Four sheet-steel parts of a pocket stapler share one hinge, and this pin holds them together for good. Sizes in mm along the pin, from the stapler's middle plane.

- Lever: the outermost part, with skirts 0.8 thick, 13.0 apart inside and 14.6 over the outside. Its holes are 2.9 on one side and 2.4 on the other. The pin is fixed here.
- Inner parts: base, magazine and cover, all within 12.6, have 3.0 bores and must turn freely by up to 156°. Fastening the pin must not pinch them.
- Room: the stapler may be 20 wide over the pin's ends.
- Load: under 10 N across the pin, as the thumb presses almost over the staple.
- Assembly: it goes in from one side through all the holes, which may not quite line up. It is never taken out.
- Surroundings: indoors, touched by hands.
- Need: 500,000 a year.

The danger is in the fastening: an ordinary rivet would draw the skirts together and lock the hinge. So the shank is 2.8 mm almost to the far skirt and then narrows in a cone, 25° a side, to a 2.3 mm tail. The skirt with the 2.4 mm hole seats on that cone, which keeps the skirts 13.0 mm apart while the tail is set. The cone also draws the holes into line as the pin goes in.

Cold heading suits a short, stepped, round part in these numbers, and C10C is soft enough to be set afterwards. Bare, it would rust under the fingers, so the pin is nickel-plated before it goes in. The tail is hollow, with a 1.6 mm bore, so that its thin rim rolls outward with little force. It ends 3.5 mm across and only 0.35 mm high.

The other end has a low domed head, 4.2 mm across and 0.9 mm high, smooth to the fingers. Over both ends the pin measures 15.9 mm, well inside the 20 mm allowed.

The model, in CadQuery:

```python
"""Hinge pin."""

from math import atan2, cos, radians, sin, tan
import cadquery as cq

PIN_HEAD_D = 4.2
PIN_HEAD_H = 0.9
RIM = 0.2
PIN_D, PIN_CONE = 2.8, 25  # the shoulder is a cone, which draws the holes into line
TAIL_D, TAIL_BORE, TAIL_DEPTH, TAIL_HEAD_D, TAIL_HEAD_H = 2.3, 1.6, 0.6, 3.5, 0.35  # hollow, and rolled over
SIDE_PLAY = 0.1
STAPLE_W = 9.4
MAG_T = 0.6
CHANNEL_HALF = STAPLE_W / 2 + 0.1  # takes No. 10 staples
MAG_HALF = CHANNEL_HALF + MAG_T
BASE_T = 0.8
BASE_HALF = MAG_HALF + SIDE_PLAY + BASE_T
LEVER_T = 0.8
LEVER_HALF = BASE_HALF + SIDE_PLAY + 0.1 + LEVER_T  # with room for paint


def pin_shank():
    """Corners (r, z) from the head's rim to the tail. The far skirt seats on the cone, so that riveting doesn't pinch the hinge."""
    cone = [(d / 2, LEVER_HALF - LEVER_T - (d - TAIL_D - 0.1) / 2 / tan(radians(PIN_CONE))) for d in (PIN_D, TAIL_D)]
    return [(PIN_HEAD_D / 2, -LEVER_HALF - RIM), (PIN_HEAD_D / 2, -LEVER_HALF), (PIN_D / 2, -LEVER_HALF), *cone, (TAIL_D / 2, LEVER_HALF)]


lip, floor = LEVER_HALF + TAIL_HEAD_H, LEVER_HALF - TAIL_DEPTH
side = [*pin_shank(), (TAIL_HEAD_D / 2, LEVER_HALF), (TAIL_HEAD_D / 2, lip), (TAIL_BORE / 2, lip), (TAIL_BORE / 2, floor), (0, floor - 0.2)]

# the dome is square to the axis at its crown
crown = -LEVER_HALF - PIN_HEAD_H
dome_h = PIN_HEAD_H - RIM
dome_r = ((PIN_HEAD_D / 2) ** 2 + dome_h**2) / (2 * dome_h)
half_angle = atan2(dome_h, PIN_HEAD_D / 2)
dome_mid = (dome_r * sin(half_angle), crown + dome_r * (1 - cos(half_angle)))

pin = (
    cq.Workplane("XZ")
    .moveTo(0, crown)
    .threePointArc(dome_mid, side[0])
    .polyline(side)
    .close()
    .revolve(360, (0, 0, 0), (0, 1, 0))
    .faces(">Z")
    .edges()
    .fillet(0.3)
)

result = pin
```
